- Closes the service opening in a robot's cast shoulder, where two barrels of 121 mm radius meet at right angles. It forms the missing outer corner, with a flattened crown.
- Datum: centre of the opening's flat face, at 45° to both barrels, u along its length. The opening is about 328 x 242 mm.
- M5 threads in the face at (126, ±59), (19, ±109) and (-98, ±104), each in a counterbore 9.5 mm wide and 1 mm deep.
- Seal: 1.5 mm foam on the cover's rim. The gap when closed is 1 mm.
- A status light, 106 x 28 mm, shows through at u = 20.
- Harness and motor fill the space behind, so keep it open.
- People touch and bump it. Washed down, IP67.
- Production: 40 a year.

A shell this deep, about 144 mm, that people bump should be tough and light, so I take PC-ABS with a 3 mm wall, which grows to about 3.8 mm round the crown's edge. Forty a year is few for a mould. But a printed cover this size would need a large build space to itself each time, and every side here draws straight off the opening's face, so a simple two-part tool will do. Its cost still has to be checked.

Drawing in one direction rules the shape. The flanks, the screw wells and the pillars round them have 0.6° of draft. The pillars' walls are 1.7 mm, about half the shell's wall, to limit sink marks. The ribs that tie them to the shell start at 1.7 mm and thicken with the draft, by 0.021 mm for each mm of height. The deepest ones rise about 30 mm, so they end at 1.7 + 30 x 0.021 = 2.3 mm. That is thinner than the shell, but well over half its wall, so they may still show a mark.

Screws sit at the bottom of the wells on a 4 mm floor. Below each, a 9 mm foot passes through the foam into its counterbore with 0.25 mm of play. The feet locate the cover and set the gap at 1 mm.

The wells come out through sloping skin, where a plain well leaves an outer lip that tapers to an edge: about 14° at (19, ±109), 28° at (-98, ±104) and 38° at (126, ±59). Such an edge can cut a hand or chip. So each well opens outward above the level where its lip is about 1 mm thick. This takes about 4, 2 and 1 mm off the lips, and leaves no edge at the mouths sharper than about 55°. The openings are 8.5 mm wide at the bottom and have the wells' draft. The tool drawing gives all the mouths' edges a radius of 0.5 mm, so that the lips end round; the model shows these edges plain.

A slot takes the light with 0.2 mm all round. The light is glued in, and the glue must fill this gap all the way round, or water gets in.

The part in CadQuery (millimetres):

```python
"""Shoulder cover. x runs along u; z = 0 is the middle of the closed gap, 0.5 mm outside the opening's face."""

import math
import cadquery as cq

CLEAR = 5.5  # M5
HEAD = 8.5  # ISO 4762
J2_HEIGHT = 370
J1_SEAM = 179
J2_SEAM = 175
SEAM = 1  # gap between two links
SHOULDER_R, SHOULDER_CROWN = 121, (3.2, 9)  # radius of both barrels; fullness of the top, across and upward
SHOULDER_MITRE = cq.Plane(origin=(5, 5, 0), xDir=(-1, 1, 0), normal=(1, 1, 0))  # the slanted face that the cover closes
SCREWS = ((126, 59), (19, 109), (-98, 104))  # along the mitre, across it
SPOTS = [(u, side * v) for u, v in SCREWS for side in (1, -1)]
COVER_WALL = 3
COVER_FLOOR = 4
RIB = 1.6
WELL_H = 120
MOUTHS = ((8.8, 40), (26.5, 77), (37, 132))  # for each pair of wells: the level where the outer lip is 1 mm thick, and the lip's bearing from the well
DRAFT = 0.6
GASKET_GAP = 1
PAD_D = 9
PAD_SINK = 1
LIGHT_L, LIGHT_W, LIGHT_AT = 106, 28, 20  # status light, seen square to the shoulder's mitre
LIGHT_PLAY = 0.2

SLOPE = math.tan(math.radians(DRAFT))
GROW = WELL_H * SLOPE


def turned(profile):
    """A body of revolution about z, from the points (radius, z) of its half section."""
    return cq.Workplane("XZ").polyline(profile).close().revolve(360, (0, 0), (0, 1))


def wedge(half, z, length):
    """A drafted rib that runs from the z axis along x and widens upward."""
    outline = [(-half, z), (half, z), (half + GROW, z + WELL_H), (-half - GROW, z + WELL_H)]
    return cq.Workplane("YZ").polyline(outline).close().extrude(length)


def crown(radius, share, y):
    """Half of the shoulder's top at y, from its side to its crest: round at share 0, flat with a rolled edge at 1."""
    across, upward = (2 + (n - 2) * share for n in SHOULDER_CROWN)
    turns = [k * math.pi / 4000 for k in range(2001)]
    fine = [cq.Vector(radius * math.sin(t) ** (2 / upward), y, radius * round(math.cos(t), 12) ** (2 / across)) for t in turns]
    run = [0]
    for a, b in zip(fine, fine[1:]):
        run.append(run[-1] + (b - a).Length)
    points = [fine[0]]
    for k in range(1, 12):
        s = run[-1] * k / 12
        i = max(j for j, distance in enumerate(run) if distance <= s)
        points.append(fine[i] + (fine[i + 1] - fine[i]) * ((s - run[i]) / (run[i + 1] - run[i])))
    points.append(fine[-1])
    tangents = [cq.Vector(run[-1] / 12, 0, 0), cq.Vector(0, 0, -run[-1] / 12)]
    return cq.Edge.makeSpline(points, tangents=tangents, parameters=list(range(13)), scale=False)


def shoulder_body(wall=0.0):
    """The shoulder beyond its mitre, standing on it: the back of the J1 barrel, under a crown that runs out into the J2 barrel."""
    r, down = SHOULDER_R - wall, J2_HEIGHT - J1_SEAM - SEAM
    # X is up along J1
    sides = cq.Wire.makePolygon([cq.Vector(*p) for p in ((r, 0, 0), (-down, 0, 0), (-down, 0, r), (0, 0, r))]).Edges()
    section = cq.Wire.assembleEdges([crown(r, 1, 0), *sides])
    back = cq.Workplane("XZ").add(section).toPending().revolve(180, (0, 0), (-1, 0), clean=False)

    sections = []
    for k in range(8):
        y = -J2_SEAM * k / 7
        half = crown(r, (1 + math.cos(math.pi * k / 7)) / 2, y)
        base = cq.Edge.makeLine(cq.Vector(0, y, -r), cq.Vector(0, y, r))
        sections.append(cq.Wire.assembleEdges([half, half.mirror("XY"), base]))
    body = back.union(cq.Workplane(obj=cq.Solid.makeLoft(sections)))
    return cq.Workplane(obj=body.val().moved(cq.Location(SHOULDER_MITRE).inverse))


def drafted(half, z):
    """All that lies beyond the level z of the mitre, between the cover's flanks."""
    # The shoulder's crown runs along its cover's pull, so its flanks are eased by the draft
    low, top = half - (z + 3) * SLOPE, half - 200 * SLOPE
    return cq.Workplane("YZ").polyline([(-low, z), (low, z), (top, 197), (-top, 197)]).close().extrude(200, both=True)


def cover_room():
    """Under the cover's wall, between the pillars round its sunk screws."""
    room = shoulder_body(COVER_WALL).intersect(drafted(SHOULDER_R - COVER_WALL - 0.05, -2))
    # A drafted boss round each screw's well, and the rib that ties it to the wall
    r = HEAD / 2 + 0.5 + RIB
    boss = turned([(0, -5), (r, -5), (r + GROW, WELL_H - 5), (0, WELL_H - 5)])
    pillar = boss.union(wedge(RIB / 2, -5, 30))
    for u, v in SPOTS:
        bearing = math.degrees(math.atan2(2 * v, u))
        room = room.cut(pillar.rotate((0, 0, 0), (0, 0, 1), bearing).translate((u, v, 0)))
    return room


def cover_outside():
    """A corner of the link's skin, standing on its mitre."""
    cap = shoulder_body().intersect(drafted(SHOULDER_R - 0.05, GASKET_GAP / 2))

    # screw wells
    floor, hole, well = GASKET_GAP / 2 + COVER_FLOOR, CLEAR / 2, HEAD / 2 + 0.5
    pin = turned([(0, -1), (hole, -1), (hole, floor), (well, floor), (well + GROW, floor + WELL_H), (0, floor + WELL_H)])
    for u, v in SPOTS:
        cap = cap.cut(pin.translate((u, v, 0)))

    # status light
    light_slot = (
        cq.Workplane("XY", origin=(LIGHT_AT, 0, 30))
        .rect(LIGHT_L + 2 * LIGHT_PLAY, LIGHT_W + 2 * LIGHT_PLAY)
        .extrude(170)
        .edges("|Z")
        .fillet(LIGHT_W / 2 - 1 + LIGHT_PLAY)
    )
    cap = cap.cut(light_slot)

    # Opens each well outward above its level in MOUTHS, so that no thin lip is left. The tool rounds the edges by 0.5.
    for (u, v), (z, bearing) in zip(SCREWS, MOUTHS):
        mouth = wedge(HEAD / 2, z, 15)
        for side in (1, -1):
            cap = cap.cut(mouth.rotate((0, 0, 0), (0, 0, 1), side * bearing).translate((u, side * v, 0)))
    return cap


def make_cover():
    cover = cover_outside().cut(cover_room())
    # feet round the screws
    hole, r, top, low = CLEAR / 2, PAD_D / 2, GASKET_GAP / 2, -GASKET_GAP / 2 - PAD_SINK
    foot = turned([(hole, top), (r, top), (r, low + 0.3), (r - 0.3, low), (hole, low)])
    for u, v in SPOTS:
        cover = cover.union(foot.translate((u, v, 0)))
    return cover


result = make_cover()
```
